At the rear of an outdoor robot, a stop button, main switch, fuse, charge socket and two aerial leads need a panel that survives a palm striking the button and keeps rain from the electronics below. Measured forward from the rear wall's inner face, sideways from the middle and up from a supporting shelf, the devices sit 25.5 mm forward at -51 (22 mm thread), 0 and 32 (12 mm threads), 60 (8 mm thread) and 80 mm (12 mm grommet); the wall has M3 screws at ±60, 12.5 up, and a deck begins 51.5 forward with its underside 35.5 up and M3 screws 59.5 forward at ±54. The side walls stand at ±101.5, the shelf reaches in to ±88.5 and drains at ±96, and ten panels are needed a year.

The panel has to join a wall, a shelf and a deck at three levels, which suits one folded strip. I cut it from 1.52 mm 5052 sheet, which bends well at an inside radius of one thickness, and give it three bends.

The rear lip stands against the wall, the floor carries the devices, and the front wall rises to a lip under the deck. These upright walls also stiffen the floor against a blow on the button. Clinched M3 nuts in both lips let the screws go in from outside.

At 185 mm wide, the panel laps the shelf by 4 mm on each side and stops short of the side walls. Its ends stay flat, so water runs off into the gutters and out through the drains. That water stands level with the panel's underside and would creep through a dry lap, so the panel is bedded on the shelf in silicone. The edges are tumbled before black paint, because hands reach in here.

CAD program (build123d, mm):

```python
"""Switch panel, drawn where it sits in the robot: x forward, y to the left, z up.

The rear wall's inner face is at x = -136.5, the middle at y = 0 and the shelf's top at z = 187.48.
"""

from build123d import *

SHEET = 1.52
WALL = 2.5  # of printed shells
CLINCH = {3: (4.2, 6.3, 1.5), 4: (5.4, 7.9, 2), 5: (6.4, 8.7, 2)}  # self-clinching nuts: hole, body, height
SIDES = (-1, 1)  # right, left
BODY_X = 139
DECK_Z = 223
DECK_REAR = -85
DECK_SCREW_X, DECK_SCREW_Y = (-77, 128), 54
BAY_Z, BAY_Y, BAY_LIP, BAY_SCREW_Z, BAY_SCREW_Y = 189, 92.5, 207, 200, 60
STOP_AT, SWITCH_AT, FUSE_AT, JACK_AT, BAY_HOLE_AT = ((-111, y) for y in (-51, 0, 32, 60, 80))
BAY_HOLE_D = 12


def frame(origin, z, x=None):
    return Location(Plane(origin, x_dir=x, z_dir=z))


def band(plane, points, t, radius=None):
    """The section of a folded sheet along its middle line; the inside radius is one thickness unless given."""
    with BuildSketch(plane) as shape:
        with BuildLine():
            FilletPolyline(*points, radius=(radius or t) + t / 2)
        trace(line_width=t)
    return shape.sketch


def through(d, places, reach=12):
    with Locations(*places):
        Cylinder(d / 2, 2 * reach, mode=Mode.SUBTRACT)


def level(points, z):
    return [Pos(x, y, z) for x, y in points]


BAY_NUTS = [(DECK_SCREW_X[0], s * DECK_SCREW_Y) for s in SIDES]

t = SHEET
rear, front, floor, top = WALL - BODY_X + t / 2, DECK_REAR - t / 2, BAY_Z - t / 2, DECK_Z - t / 2
with BuildPart() as panel:
    extrude(band(Plane.XZ, [(rear, BAY_LIP), (rear, floor), (front, floor), (front, top), (DECK_SCREW_X[0] + 7, top)], t), BAY_Y, both=True)
    for d, at in ((22.3, STOP_AT), (12.2, FUSE_AT), (12.2, SWITCH_AT), (8.2, JACK_AT), (BAY_HOLE_D, BAY_HOLE_AT)):
        through(d, level([at], BAY_Z), 3)
    through(CLINCH[3][0], level(BAY_NUTS, DECK_Z) + [frame((rear, s * BAY_SCREW_Y, BAY_SCREW_Z), (1, 0, 0)) for s in SIDES], 3)

result = panel.part
```
